- Front half of a toy robot's left arm, posed by hand from hanging to level. The arm splits on a plane through the shoulder axis.
- Datum: the shoulder axis at the torso's outer face; out and down in mm.
- Torso: 12.15 mm holes in its outer wall and in an inner wall whose far face is 6.05 inward. A rubber pad presses on the arm's pivot from the front, 1.7 to 4.7 inward. A window above the pivot, up to radius 15.2, has stops for both ends of the swing.
- Light dome: axis 26.8 out, rim 30 across, from 76.75 to 78.05 down, with a notch 2 wide at the front. It must not turn.
- Lamp board: 24 × 18 × 1.2, 70 down. Its two wires, in a 3.3 × 2.3 sleeve, come through the shoulder and need strain relief.
- Back half: wells for 2.6 × 8 tapping screws at (15 out, 11 up), (27, 36 down), (27, 58 down).
- Loads: 70 N pull on the dome; 20 N backward at the wrist, 77 down.
- 120,000 a year.

Everything in this arm can be trapped when its halves close, so the half shell carries seats instead of clips. It is moulded in ABS with 1.3 mm walls, and 1.7 mm in the slim upper arm.

The pivot is half a hollow peg of 12 mm, with a 16 mm flange behind the torso's inner wall. The flange keeps the arm in, and the 9.4 mm bore passes the wires. A 20 N push at the wrist gives 20 × 77 = 1.5 N m against the stop. The lug that takes it reaches to 14.5 mm radius and is joined to both the peg and the shoulder's face.

At the wrist a groove holds the dome's rim behind a lip about 1.4 mm thick, and a small rib enters the notch so the dome can't turn. Ribs guide the lamp board. A fork 28 mm below the axis pinches the wires' sleeve to about 1.8 mm. Three screw bosses end in 0.8 mm spigots, which enter the other half's wells and line up the seam.

The model, in CadQuery:

```python
"""Left arm front. x runs out from the robot's middle plane, so the torso's outer face is at x = 42; z is up from the shoulder axis, and -y is to the front."""

import math
import cadquery as cq

X, Y, Z = cq.Vector(1, 0, 0), cq.Vector(0, 1, 0), cq.Vector(0, 0, 1)
FRONT = (X, Z, -Y)
SIDEWAYS = (Z, X, -Y)
WALL = 1.3
DRAFT, END_DRAFT, SHELL_DRAFT = 0.6, 1.5, 2.5  # ribs and bosses, flat ends, sculpted walls
SKIRT = 0.5  # sculpted sections run this far past the parting, and are trimmed there
PLAY = 0.15  # a side, between mouldings
REACH = 40  # ribs, bosses and cutters are drawn this long, and end at the skin
PILOT_D, BOSS_D = 2.15, 5.2
SPIGOT = 0.8  # a boss enters its well so far
SHOULDER_X = 42
DIMPLE_DEPTH = 0.5
PAD = [(42.4, -20, 22.7, 18.5, 2.2), (47, -22.2, 25, 20, 2.2), (52, -20, 25.7, 20.5, 2.2), (57, -14.5, 25.5, 19.7, 2.2),
       (63, -6, 24.5, 17.5, 2.2), (69.3, 2, 23, 14, 2.2)]
CAP = [(45, -23, 28.2, 21.5, 2.2), (52, -21.2, 28.2, 21.8, 2.2), (57, -15.7, 27.5, 21, 2.2), (63, -7.5, 26, 18.8, 2.2),
       (70.4, 1, 24, 15, 2.2)]
PAD_DOME = (9, "dome")
CAP_OUTLINE = [(47.6, 33), (47.6, 4, 12), (49.8, -4.5, 5), (58.5, -5, 5), (64.3, 7.5, 12), (68.5, 26), (68.5, 33)]
LAME = [(-12.5, 53, 61.5, 10.5, 2.8), (-4, 51, 67.3, 12.5, 2.8), (8, 50, 66.3, 13, 2.8)]
UPPER_ARM = [(-34, 60.5, 77.5, 8.5, 2.8), (-22, 57.8, 75, 8.8, 2.8), (-10, 55, 71, 9, 2.8), (4, 51, 65.5, 9, 2.8)]
UPPER_ARM_WALL = 1.7
ELBOW_DENT, ELBOW_BALL = (63.5, -16), 14
FOREARM_DOME = (8, "flat")
DOME_FOREARM = [(-76, 52.2, 85.3, 16, 2.3), (-67, 51.6, 85.3, 16.2, 2.3), (-57, 49.6, 86.2, 17.5, 2.3), (-46, 49.2, 86, 17.8, 2.3),
                (-35, 50.4, 84, 17, 2.3), (-24, 52, 81.5, 15.5, 2.3)]
PANEL_RISE = 0.7
DOME_SEAMS, SEAM = [(45, 62, -31.5), (73, 95, -31.5), (45, 62.3, -66.5), (75, 95, -66.5)], (0.8, 0.35)  # from, to, place; width, depth
DOME_PANELS = [[(63, -29.8), (72, -29.8), (72, -22), (63, -22)], [(63, -34.7), (71.5, -34.7), (71.5, -31), (63, -31)],
               [(63.5, -42), (71, -42), (71, -35.8), (63.5, -35.8)], [(62.8, -56.6), (72.8, -56.6), (72, -43.1), (62.6, -43.1)]]
DOME_CLIPS = [([(63.3, -61.8), (73.5, -61.8), (73.3, -57.6), (63.3, -57.6)], 18.8),
              ([(63.3, -73.4), (74, -73.4), (73.5, -62.8), (63.8, -62.8)], 18)]
CUFF_R, CUFF_HIGH, CUFF_EDGE = 17.3, 5.5, 2.3
DOME_CUFF = (68.8, -79.7)  # the middle of the cuff's end
DOME_STUDS = (-49.5, 5.5, 46.4, 89.2)  # place, radius, inner and outer face
ARM_SCREWS = [(57, 11), (69, -36), (69, -58)]
PEG_R, PEG_FLANGE_R, PEG_FLANGE_X = 6, 8, 34.4
LUG_X, LUG_R, LUG_HALF = 39.7, 14.5, 2.6  # a key on top of the peg, which meets the ends of its window in the torso
WIRE_FORK, SLEEVE = (63.5, -28), (3, 1.9, 6)  # the fork pinches a sleeve on the lamp's wires when the arm is closed
DOME_R = 13.6
DOME_FLANGE_R, DOME_LIP = 15, 1.65  # the cuff's lip holds its flange
DOME_KEY, DOME_KEY_R = 2, 14  # two notches in the flange take ribs of the cuff, so the dome can't turn
DOME_BOARD, DOME_BOARD_AT = (24, 18, 1.2), -70


def spot(frame, across, along, out=0):
    return frame[0] * across + frame[1] * along + frame[2] * out


def running(steps):
    """The rising list of lengths that steps add up to, from 0."""
    run = [0]
    for step in steps:
        run.append(run[-1] + step)
    return run


def evenly(run, steps):
    """The places, as fractional indices, that part a rising list of lengths into even steps."""
    lengths = [run[-1] * k / steps for k in range(1, steps)]
    inner = [(sum(r <= s for r in run) - 1, s) for s in lengths]
    return [0, *(i + (s - run[i]) / (run[i + 1] - run[i]) for i, s in inner), len(run) - 1]


def arch(frame, at, a0, a1, high, n, lean):
    """One section of a hump: half a superellipse with draft at its feet. n: 2 an ellipse, 4 nearly square."""
    middle, half, rise = (a0 + a1) / 2, (a1 - a0) / 2, high + SKIRT
    slope = min(math.tan(math.radians(SHELL_DRAFT)) * rise, 0.5 * half)
    fine = []
    for k in range(201):
        c, s = math.cos(k * math.pi / 200), math.sin(k * math.pi / 200) ** (2 / n) if k < 200 else 0
        out = rise * s - SKIRT
        fine.append(spot(frame, middle + (half - slope * s) * math.copysign(abs(c) ** (2 / n), c), at + out * math.tan(math.radians(lean)),
                         out))
    run = running((b - a).Length for a, b in zip(fine, fine[1:]))
    points = [fine[int(place)] + (fine[math.ceil(place)] - fine[int(place)]) * (place % 1) for place in evenly(run, 12)]
    ways = [spot(frame, -slope, way * rise * math.tan(math.radians(lean)), way * rise).normalized() * (run[-1] / 12) for way in (1, -1)]
    return cq.Wire.assembleEdges([cq.Edge.makeSpline(points, tangents=ways, parameters=list(range(13)), scale=False),
                                  cq.Edge.makeLine(fine[-1], fine[0])])


def between(rows, at):
    """The row at a place, on smooth curves that pass through the given rows."""
    k = min(max(sum(r[0] <= at for r in rows) - 1, 0), len(rows) - 2)
    before, a, b, after = rows[max(k - 1, 0)], rows[k], rows[k + 1], rows[min(k + 2, len(rows) - 1)]
    step, row = b[0] - a[0], [at]
    t = (at - a[0]) / step
    for p, u, v, q in list(zip(before, a, b, after))[1:]:
        rise, fall = (v - p) / (b[0] - before[0]) * step, (q - u) / (after[0] - a[0]) * step
        row.append((1 + 2 * t) * (1 - t) ** 2 * u + t * (1 - t) ** 2 * rise + t * t * (3 - 2 * t) * v + t * t * (t - 1) * fall)
    return row


def closed(row, gone, depth, how):
    """A row that lies gone deep in an end which closes over depth: as a "dome", or "flat" with an edge of that radius."""
    at, a0, a1, high, *rest = row
    f = math.sqrt(1 - (0.994 * gone / depth) ** 2) if gone > 0 else 1
    side, top = ((a1 - a0) / 2 * (1 - f), high * (1 - f)) if how == "dome" else (depth * (1 - f),) * 2
    return [at, a0 + side, a1 - side, high - top, *rest]


def hump(rows, frame, wall=0, end=None):
    """Half of a sculpted body, standing on the parting plane of frame (across, along, out).
    Rows are (along, from, to, height, fullness).
    wall gives the room inside, or a larger body if it is negative. The end is cut square with draft, or closed as (depth, how)."""
    first, last = rows[0][0], rows[-1][0]
    rows = [(*r, END_DRAFT * (first + last - 2 * r[0]) / (last - first)) for r in rows]
    low = first + wall / math.cos(math.radians(END_DRAFT))
    high = last - wall / math.cos(math.radians(END_DRAFT))

    def row_at(share):
        at = low + (high - low) * (1 - math.cos(math.pi * share)) / 2
        row, ahead = between(rows, at), between(rows, at + 0.1)
        row[5] = between(rows, first + (last - first) * (at - low) / (high - low))[5]  # inner ends stay parallel to outer ones
        for i, way in ((1, 1), (2, -1), (3, -1)):
            row[i] += way * wall * math.hypot(1, (ahead[i] - row[i]) / 0.1)
        if end:
            depth, how = end
            row = closed(row, depth - wall - (high - at), depth - wall, how)
        return row

    fine = [row_at(k / 200) for k in range(201)]
    run = running(math.hypot(b[0] - a[0], max(abs(v - u) for u, v in zip(a[1:4], b[1:4]))) for a, b in zip(fine, fine[1:]))
    count = min(3 * len(rows) - 2 + (6 if end else 0), 21)
    solid = cq.Solid.makeLoft([arch(frame, *row_at(place / 200)) for place in evenly(run, count - 1)])
    front_half = cq.Workplane("XZ").rect(500, 500).extrude(2 * REACH)
    return cq.Workplane(obj=solid).intersect(front_half, clean=False)


def outline(corners, out, inset=0):
    """A closed outline of corners (x, z) or (x, z, radius), moved inward by inset."""
    flat = [cq.Vector(c[0], c[1], 0) for c in corners]
    hand = math.copysign(1, sum(a.cross(b).z for a, b in zip(flat, flat[1:] + flat[:1])))
    turns = []
    for before, here, after, corner in zip(flat[-1:] + flat, flat, flat[1:] + flat[:1], corners):
        u, v = (here - before).normalized(), (after - here).normalized()
        here = here + cq.Vector(-u.y - v.y, u.x + v.x, 0) * (hand * inset / (1 + u.dot(v)))
        bend = math.atan2(u.cross(v).z, u.dot(v))
        radius = max(corner[2] - inset * hand * math.copysign(1, bend), 0.15) if len(corner) > 2 else 0
        reach = radius * math.tan(abs(bend) / 2)
        crown = here + (v - u).normalized() * (radius / math.cos(bend / 2) - radius)
        turns.append([spot(FRONT, p.x, p.y, out) for p in ((here - u * reach, crown, here + v * reach) if radius else (here,))])
    edges = []
    for turn, following in zip(turns, turns[1:] + turns[:1]):
        if len(turn) > 1:
            edges.append(cq.Edge.makeThreePointArc(*turn))
        edges.append(cq.Edge.makeLine(turn[-1], following[0]))
    return cq.Wire.assembleEdges(edges)


def pillow(corners, levels):
    """A raised pad through levels of (out, inset), which round off its edge."""
    return cq.Workplane(obj=cq.Solid.makeLoft([outline(corners, out, inset) for out, inset in levels], True))


def block(corners, start, stop, draft=DRAFT, inset=0):
    """An outline extruded from start to stop; it narrows toward stop by draft degrees, or widens if that is negative."""
    taper = abs(stop - start) * math.tan(math.radians(draft))
    return pillow(corners, [(start, inset), (stop, inset + taper)])


def rectangle(a0, a1, b0, b1):
    return [(a0, b0), (a1, b0), (a1, b1), (a0, b1)]


def rib(a0, a1, b0, b1, start=-1):
    """A rib that grows thicker from its tip at start to the wall that it stands on."""
    return block(rectangle(a0, a1, b0, b1), start, REACH, -DRAFT)


def rods(d, start, stop, draft):
    """Round features along the pull at the screws, d across at start; they narrow toward stop by draft degrees."""
    length = stop - start
    cone = cq.Solid.makeCone(d / 2, d / 2 - length * math.tan(math.radians(draft)), length)
    return (cq.Workplane("XZ", origin=(0, -start, 0)).pushPoints(ARM_SCREWS)
            .eachpoint(lambda loc: cone.moved(loc), True).combine())


def half_turned(axis, at, profile):
    """Half a body of revolution that lies in the parting plane, its axis along "X" at a height, or along "Z" at an x;
    profile is (radius, along) or (radius, along, corner radius)."""
    if axis == "X":
        corners, start, end = [(p[1], at + p[0], *p[2:]) for p in profile], (0, at), (1, at)
    else:
        corners, start, end = [(at + p[0], *p[1:]) for p in profile], (at, 0), (at, -1)
    return cq.Workplane("XZ").add(outline(corners, 0)).toPending().revolve(180, start, end)


def dimple(body, at, radius, more=0):
    """The ball that sinks a dimple into the front of a body."""
    ray = cq.Edge.makeLine(spot(FRONT, *at, REACH), spot(FRONT, *at, -REACH))
    hit = min(ray.intersect(body.val()).Vertices(), key=lambda v: v.Y)
    face = min(body.faces().vals(), key=lambda f: f.distance(hit))
    point = hit.Center()
    middle = point + face.normalAt(point).normalized() * (radius - DIMPLE_DEPTH)
    return cq.Workplane("XY", origin=middle.toTuple()).sphere(radius + more)


def shoulder_skin(wall=0):
    """The pad, its cap, the upper arm and the peg."""
    cap = hump(CAP, SIDEWAYS, wall, PAD_DOME).intersect(block(CAP_OUTLINE, -1, REACH, 2, wall))
    thicker = wall * UPPER_ARM_WALL / WALL
    upper_arm = hump(UPPER_ARM, FRONT, thicker).cut(dimple(hump(UPPER_ARM, FRONT), ELBOW_DENT, ELBOW_BALL, thicker))
    bodies = hump(PAD, SIDEWAYS, wall, PAD_DOME).add(cap).add(upper_arm)
    if wall:
        return bodies.add(half_turned("X", 0, rectangle(0, PEG_R - wall, PEG_FLANGE_X - 1, SHOULDER_X + 4)))
    shoulder = PEG_FLANGE_X + WALL
    peg = half_turned("X", 0, [(0, PEG_FLANGE_X), (PEG_FLANGE_R, PEG_FLANGE_X), (PEG_FLANGE_R, shoulder), (PEG_R, shoulder),
                               (PEG_R, SHOULDER_X + 2), (0, SHOULDER_X + 2)])
    lug = block(rectangle(LUG_X, PAD[0][0] + 1, PEG_R - 1, LUG_R), 0, LUG_HALF)
    return bodies.add(hump(LAME, FRONT)).add(peg).add(lug)


def forearm_skin(wall=0):
    (x, end), (at, r, inner, outer) = DOME_CUFF, DOME_STUDS
    studs = half_turned("X", at, [(0, inner + wall), (r - wall, inner + wall + 0.4, 0.8), (r - wall, outer - wall - 0.4, 0.8),
                                  (0, outer - wall)])
    bodies = hump(DOME_FOREARM, FRONT, wall, FOREARM_DOME).add(studs)
    if wall:
        return bodies
    bodies = bodies.add(half_turned("Z", x, [(0, end - 0.6), (CUFF_R, end + 0.2, CUFF_EDGE), (CUFF_R, end + CUFF_HIGH, CUFF_EDGE),
                                             (0, end + CUFF_HIGH + 0.8)]))
    raised = hump(DOME_FOREARM, FRONT, -PANEL_RISE, FOREARM_DOME)
    for corners in DOME_PANELS:
        bodies = bodies.add(raised.intersect(block(corners, -1, REACH)))
    for corners, top in DOME_CLIPS:
        bodies = bodies.add(pillow(corners, [(12, -0.2), (top - 0.8, 0), (top, 0.7)]))
    return bodies


def cuff_opening():
    """The groove for the dome's rim."""
    (x, end), groove, mouth, throat = DOME_CUFF, DOME_FLANGE_R + 0.45, DOME_R + 0.3, DOME_R - 0.3
    low, high = end + DOME_LIP - 0.05, end + DOME_LIP + WALL + 0.05
    key = rib(x - DOME_KEY / 2 + PLAY, x + DOME_KEY / 2 - PLAY, end, end + 8, DOME_KEY_R + PLAY)
    return half_turned("Z", x, [(0, end - 2), (mouth, end - 2), (mouth, low - PLAY), (groove, low), (groove, high), (throat, high + PLAY),
                                (throat, end + 8), (0, end + 8)]).cut(key)


arm = shoulder_skin().combine().union(forearm_skin())

floor, half = hump(DOME_FOREARM, FRONT, SEAM[1], FOREARM_DOME), SEAM[0] / 2
for a, b, z in DOME_SEAMS:
    arm = arm.cut(block(rectangle(a, b, z - half, z + half), -1, 20, -DRAFT).cut(floor))

room = shoulder_skin(WALL).combine().union(forearm_skin(WALL))
wide, deep, thick = DOME_BOARD
for side in (1, -1):  # guides for the lamp board
    edge, wall = (DOME_CUFF[0] + side * reach for reach in (wide / 2 - 1.5, 20))
    room = room.cut(rib(min(edge, wall), max(edge, wall), DOME_BOARD_AT - 1.3, DOME_BOARD_AT + thick + 1.3))
x, z = WIRE_FORK
room = (
    room.cut(rib(x - 2.6, x + 2.6, z - WALL / 2, z + WALL / 2))
    .union(block(rectangle(x - SLEEVE[1] / 2, x + SLEEVE[1] / 2, z - 2, z + 2), SLEEVE[0] / 2 - 0.1, -1, -1, 0.08))
    .union(block(rectangle(DOME_CUFF[0] - wide / 2, DOME_CUFF[0] + wide / 2, DOME_BOARD_AT, DOME_BOARD_AT + thick), 0,
                 deep / 2 + 0.1, DRAFT, -PLAY))
)

# The holes in which tapping screws form their thread
pilots = rods(PILOT_D, -SPIGOT - 0.1, REACH + 1, DRAFT)
# Screw bosses that stand on the wall, cored down to it
bosses = rods(BOSS_D, -SPIGOT, REACH, -DRAFT).cut(pilots)
# The ends of the bosses, which enter the other half's wells and so line the halves up
spigots = rods(BOSS_D - 0.25, -SPIGOT, 0.5, -2).cut(pilots)

arm = arm.cut(room.cut(bosses)).cut(cuff_opening()).union(spigots)

result = arm
```
